A robot's column, 320 mm wide, is welded to a round foot plate. When the arm's outer half points sideways it tries to peel the side walls off that plate. Ribs at the walls' feet should take part of this.

- Each rib stands in the right angle between an 8 mm steel wall and the 19.5 mm foot plate, two on each side.
- The arm's sideways moment reaches about 2.7 kN m as the column brakes, which makes 8.4 kN per side, or about 4 kN a rib, in either direction.
- Sunk screws hold the foot plate down. In line with a rib, the nearest counterbore begins 55 mm from the wall, and a key must reach its screw from above.
- Visible, and within reach of hands.
- 480 a year.

At 4 kN a rib the stress is small, so the shape follows from room and welding. The rib is a 10 mm S235 plate, laser cut, 50 mm out along the foot and 280 mm up the wall. It stops 5 mm short of the nearest counterbore, and nothing overhangs the screw, so the key comes straight down.

The height gives a long weld on the thin wall, which spreads the load: over the 268 mm that the clipped corner leaves, 4,000 / (268 x 8) is about 2 N/mm² in the wall beside it.

The outer edge slopes from the foot to the top, since the load in the rib falls off with height. Both tips end blunt, 6 mm wide, because a sharp point would burn away in the weld.

The inner corner is clipped by 12 mm at 45 degrees. A square one would foul the weld that joins the wall to the foot plate: on a bead of 6 mm the rib can't sit against both. The clip leaves 38 mm to weld on the foot, where the rib carries 4,000 / (38 x 10), about 11 N/mm², which is still small.

The outline is the same for left and right. All edges are tumbled before welding, so hands meet no burr.

The part in FreeCAD (millimetres):

```python
"""Foot rib."""

import FreeCAD as App
import Part
from FreeCAD import Vector

RIB_L = 50
RIB_H = 280
RIB_T = 10
RIB_TIP = 6
RIB_CLIP = 12  # clears the weld between wall and foot plate


def make_foot_rib():
    corners = [
        Vector(RIB_CLIP, 0, 0),
        Vector(RIB_L, 0, 0),
        Vector(RIB_L, RIB_TIP, 0),
        Vector(RIB_TIP, RIB_H, 0),
        Vector(0, RIB_H, 0),
        Vector(0, RIB_CLIP, 0),
    ]
    face = Part.Face(Part.makePolygon(corners + corners[:1]))
    return face.extrude(Vector(0, 0, RIB_T))


result = make_foot_rib()
Part.show(result)
```
